- Job: frame of a clamp that holds two upright burettes on a stand rod.
- Datum: rod axis y crosses the jaws' axis x; z points to the back.
- Rod: up to 12.7 mm, right through.
- Slit collet: 27 mm wide end at y = -25, 22 mm long, 14 degrees a side, bore drafted 0.5 degree. An M32 x 1.5 cap drives it toward +y with 200 N.
- Glands at x = ±66: M10 x 1 shanks, 4.5 mm long.
- Behind each: an 8.2 mm collar sliding from x = 61 to 26, and a 7.7 mm spring reaching in to x = 9.4.
- Four seats at x = ±107.5, y = ±56: shoulder at z = 7.25; 4.2 mm peg, flat 1.6 mm outward of its axis, to z = 14.2; then a 5.5 x 1.1 mm head. Each pushes outward with 6.7 N.
- Tubes to 20 mm lie at z = 0, loaded from -z.
- Fingers pull the sprung jaws inward and need a hold.
- Acid and alkali drips.
- 20,000 a year; six side cores at most.

The neighbours are spread over more than 200 mm and have to stay in line, so I make hub, beam and arms one polypropylene injection moulding. It is parted on the axes of hub and beam and steps back to the rear edges of the end blocks and the arms' front faces. Four side cores form the hub's bore and the two spring chambers.

The hub's cone is 14.5 degrees a side, steeper than the collet by the bore's draft, so the collet's bore closes parallel. The chambers are plain tapered bores, 9.1 mm at the mouth, tapped afterwards for the glands. The end blocks are 13 mm high, which leaves 1.5 mm over the thread.

C-shaped arms pass behind the tubes and keep the front open. They rise to 10.2 mm behind the beam's axis, 0.2 mm clear of the largest tube's 10 mm radius. They are about 6.4 mm deep at the root, and round pockets core them from the front, since these weaken an arm in twist less than a channel. Fins 9.5 mm high, in front of and behind each block, give the fingers their hold.

The model, in build123d:

```python
"""Body, lying on its front: underneath is the front, -z, and the top is the back, +z."""

from math import radians, tan
from build123d import *

DRAFT, PIN_DRAFT, WALL, LEAD_IN, CORNER, BLEND = 1, 0.5, 2.2, 0.5, 0.3, 0.8
UP = (Align.CENTER, Align.CENTER, Align.MIN)
COLLET_ANGLE = 14
HUB_D, HUB_THREAD_L, HUB_BLEND = 32, 8, 1.2
MOUTH_Y, MOUTH_D = -25, 27.5
TAIL_Y, TAIL_D = 17, 19
THROAT_D = 14  # clears rods up to 13.5
SPRUE_Y, SPRUE_D, BOSS_D, BOSS_Z, BOSS_DRAFT = 4, 4, 6, -10.6, 5  # a boss underneath, in which the sprue is drilled off
CONE = tan(radians(COLLET_ANGLE + PIN_DRAFT))
THROAT_Y = MOUTH_Y + (MOUTH_D - THROAT_D) / 2 / CONE
BEAM_W, BEAM_H, BEAM_FLAT, BEAM_SIDE = 13.5, 12, 9.5, 6
BLOCK_W, BLOCK_START, BLOCK_END, BLOCK_LEAN = 14, 48, 66, 0.5
BLOCK_H = 13  # leaves a wall of 1.5 over the guide cap's thread
FIN_X, FIN_T, FIN_W, FIN_H, FIN_DRAFT, FIN_R = 54.5, 3.2, 8, 9.5, 5, 2
BORE_D, BORE_FLOOR = 9.1, 9.4  # the spring's chamber, smooth and shut all round
BLOCK_TOP = BLOCK_H / 2
ARM_OUTER_X, ARM_OUTER_R, ARM_INNER_X, ARM_INNER_R = 99, 60.5, 103.5, 52.5
ARM_CROWN, ARM_EDGE = ((38, 8.5), (70, 12.4), (108, 15.2)), 1.5  # (x, z) along the top
ARM_FOOT, ARM_RISE, ARM_CLEAR = 2.2, 8.2, 10.2  # the underside rises until it clears a seated 20 mm burette
CELLS, CELL_D, CELL_DEPTH, CELL_FIRST, CELL_STEP = 8, 4.5, 3.2, 14, 7.5  # round pockets underneath, degrees apart; they twist less than a channel
ROOT_X, ROOT_Y, ROOT_L, ROOT_W, ROOT_TOP = 45, 7.7, 8, 4, 7.2  # pockets that core the root on either side of the bore
EYE_X, EYE_Y, EYE_D, EYE_TOP, EYE_EDGE = 107.5, 56, 8.5, 15.8, 1
DIMPLE_D, DIMPLE_Z = 5.6, 14.2
ARM_ROOT = ARM_OUTER_X - ARM_OUTER_R
ARM_PLANE = Plane(Pos(ARM_ROOT, 0, ARM_FOOT) * Rot(0, -ARM_RISE, 0))
SEAT_H = 14.5
PEG_D, PEG_FLAT, PEG_PLAY = 4.2, 1.6, 0.1
SHANK_D = 10
TAP_L = 5.7


def pin(d, length, draft, mode=Mode.ADD):
    """A round boss or hole that stands on the current location and narrows by its draft."""
    return Cone(d / 2, d / 2 - length * tan(radians(draft)), length, align=UP, mode=mode)


def peg(length, play=0):
    """A seat's peg with its flat, or with play the hole that takes it."""
    with BuildPart() as stud:
        with BuildSketch():
            Circle(PEG_D / 2 + play)
            split(bisect_by=Plane.YZ.offset(PEG_FLAT + play), keep=Keep.BOTTOM)
        extrude(amount=length, taper=PIN_DRAFT)
    return stud.part


def underside_coring():
    """What is hollow under one arm: its pockets and the bores of its eyes."""
    centre, radius = (ARM_OUTER_X + ARM_INNER_X) / 2, (ARM_OUTER_R + ARM_INNER_R) / 2
    with BuildPart() as coring:
        with Locations((centre, 0, 0)), PolarLocations(radius, CELLS, 180 + CELL_FIRST, CELLS * CELL_STEP):
            pin(CELL_D, EYE_TOP, DRAFT)
        split(bisect_by=ARM_PLANE.offset(CELL_DEPTH), keep=Keep.BOTTOM)
        with BuildSketch(Plane((ROOT_X, -ROOT_Y, -BLOCK_TOP))):
            RectangleRounded(ROOT_L, ROOT_W, BLEND)
        extrude(amount=BLOCK_TOP + ROOT_TOP, taper=PIN_DRAFT)
        with Locations((EYE_X, -EYE_Y, SEAT_H / 2)):
            add(peg(DIMPLE_Z - SEAT_H / 2, PEG_PLAY))
        mirror(about=Plane.XZ)
    return coring.part


def eye():
    """Drafted both ways from the arm's underside."""
    with BuildPart() as boss:
        with Locations((0, 0, ARM_CLEAR)):
            pin(EYE_D, EYE_TOP - ARM_CLEAR, DRAFT)
        with Locations(-Plane.XY.offset(ARM_CLEAR)):
            pin(EYE_D, ARM_CLEAR - SEAT_H / 2, DRAFT)
        fillet(boss.edges().sort_by(Axis.Z)[-1], EYE_EDGE)
    return boss.part


def arm():
    knee = ARM_ROOT + (ARM_CLEAR - ARM_FOOT) / tan(radians(ARM_RISE))
    with BuildPart() as c_arm:
        with BuildSketch():
            with Locations((ARM_OUTER_X, 0)):
                Circle(ARM_OUTER_R)
            with Locations((ARM_INNER_X, 0)):
                Circle(ARM_INNER_R, mode=Mode.SUBTRACT)
            Rectangle(2 * EYE_X, 3 * ARM_OUTER_R, mode=Mode.INTERSECT)
        extrude(amount=EYE_TOP, taper=DRAFT)
        with BuildSketch(Plane.XZ):
            with BuildLine():
                ThreePointArc(ARM_CROWN)
                Polyline(ARM_CROWN[0], (ARM_ROOT, ARM_FOOT), (knee, ARM_CLEAR), (ARM_CROWN[-1][0], ARM_CLEAR), ARM_CROWN[-1])
            make_face()
        extrude(amount=2 * ARM_OUTER_R, both=True, mode=Mode.INTERSECT)
        fillet(c_arm.faces().filter_by(GeomType.CYLINDER).edges().sort_by(SortBy.LENGTH)[2:], ARM_EDGE)
        with Locations([(EYE_X, y) for y in (EYE_Y, -EYE_Y)]):
            add(eye())
        with Locations([(EYE_X, y, EYE_TOP) for y in (EYE_Y, -EYE_Y)]):
            Hole(DIMPLE_D / 2, EYE_TOP - DIMPLE_Z)
    return c_arm.part


def fin():
    with BuildPart() as finger_rest:
        with BuildSketch(Plane((FIN_X, 0, BLOCK_TOP))):
            Rectangle(FIN_T, FIN_W)
        extrude(amount=FIN_H, taper=FIN_DRAFT)
        fillet(finger_rest.edges().filter_by(Axis.X).group_by(Axis.Z)[-1], FIN_R)
    return finger_rest.part


def half_beam():
    shoulder = BEAM_W / 2 - BEAM_SIDE / 2 * tan(radians(DRAFT))
    with BuildPart() as beam:
        with BuildSketch(Plane.YZ):  # square block
            section = Trapezoid(BLOCK_W, BLOCK_H, 90 - DRAFT, rotation=180)
            fillet(section.vertices().group_by(Axis.Y)[0], BLEND)
        extrude(amount=BLOCK_END)
        with BuildSketch(Plane.XZ):
            Polygon((BLOCK_START + BLOCK_LEAN, -BLOCK_TOP), (BLOCK_END, -BLOCK_TOP), (BLOCK_END, BLOCK_TOP), (BLOCK_START, BLOCK_TOP), align=None)
        extrude(amount=BLOCK_W, both=True, mode=Mode.INTERSECT)
        with BuildSketch(Plane.YZ):  # chamfered length
            Polygon((0, 0), (BEAM_W / 2, 0), (shoulder, BEAM_SIDE / 2), (BEAM_FLAT / 2, BEAM_H / 2), (0, BEAM_H / 2), align=None)
            mirror(about=Plane.XZ)
            mirror(about=Plane.YZ)
        extrude(amount=BLOCK_START + BLOCK_LEAN)
        with Locations(Rot(0, 0, 0), Rot(180, 0, 0)):
            add(fin())
    return beam.part


def hub_bore():
    with BuildPart() as bore:
        with BuildSketch():
            Polygon((0, MOUTH_Y), (MOUTH_D / 2, MOUTH_Y), (THROAT_D / 2, THROAT_Y), (THROAT_D / 2 + LEAD_IN, TAIL_Y), (0, TAIL_Y), align=None)
        revolve(axis=Axis.Y)
    return bore.part


def spring_bore():
    with BuildPart() as bore:
        with Locations(-Plane.YZ.offset(BLOCK_END)):
            pin(BORE_D, BLOCK_END - BORE_FLOOR, PIN_DRAFT)
        fillet(bore.edges().sort_by(Axis.X)[0], CORNER)
    return bore.part


def moulded_body():
    """As it leaves the mould, before it is tapped."""
    thread_end = MOUTH_Y + HUB_THREAD_L
    flare_r = MOUTH_D / 2 + WALL - (HUB_THREAD_L + 1) * CONE
    flare_end = thread_end + 1 + (flare_r - TAIL_D / 2) / CONE
    with BuildPart() as body:
        with BuildSketch():
            Polygon((0, MOUTH_Y), (HUB_D / 2 - LEAD_IN, MOUTH_Y), (HUB_D / 2, MOUTH_Y + LEAD_IN), (HUB_D / 2, thread_end),
                    (flare_r, thread_end + 1), (TAIL_D / 2, flare_end), (TAIL_D / 2, TAIL_Y), (0, TAIL_Y), align=None)
        revolve(axis=Axis.Y)
        fillet(body.edges().sort_by(Axis.Y)[-1], BLEND)
        with Locations((0, SPRUE_Y, BOSS_Z)):
            pin(BOSS_D, WALL, -BOSS_DRAFT)
        with PolarLocations(0, 2):
            add(half_beam())
        fillet(body.edges(Select.NEW).filter_by_position(Axis.X, -HUB_D / 2, HUB_D / 2), HUB_BLEND)
        with PolarLocations(0, 2):
            add(arm())
            add(spring_bore(), mode=Mode.SUBTRACT)
            add(underside_coring(), mode=Mode.SUBTRACT)
        add(hub_bore(), mode=Mode.SUBTRACT)
    return body.part


with BuildPart() as body:
    add(moulded_body())
    with PolarLocations(BLOCK_END, 2), Locations(Rot(0, -90, 0)):  # tapped for the guide caps
        Cylinder(SHANK_D / 2, TAP_L, align=UP, mode=Mode.SUBTRACT)
    with Locations((0, SPRUE_Y, BOSS_Z)):  # the drill's point
        Cone(SPRUE_D / 2, 0, 0.3 * SPRUE_D, align=UP, mode=Mode.SUBTRACT)

result = body.part
```
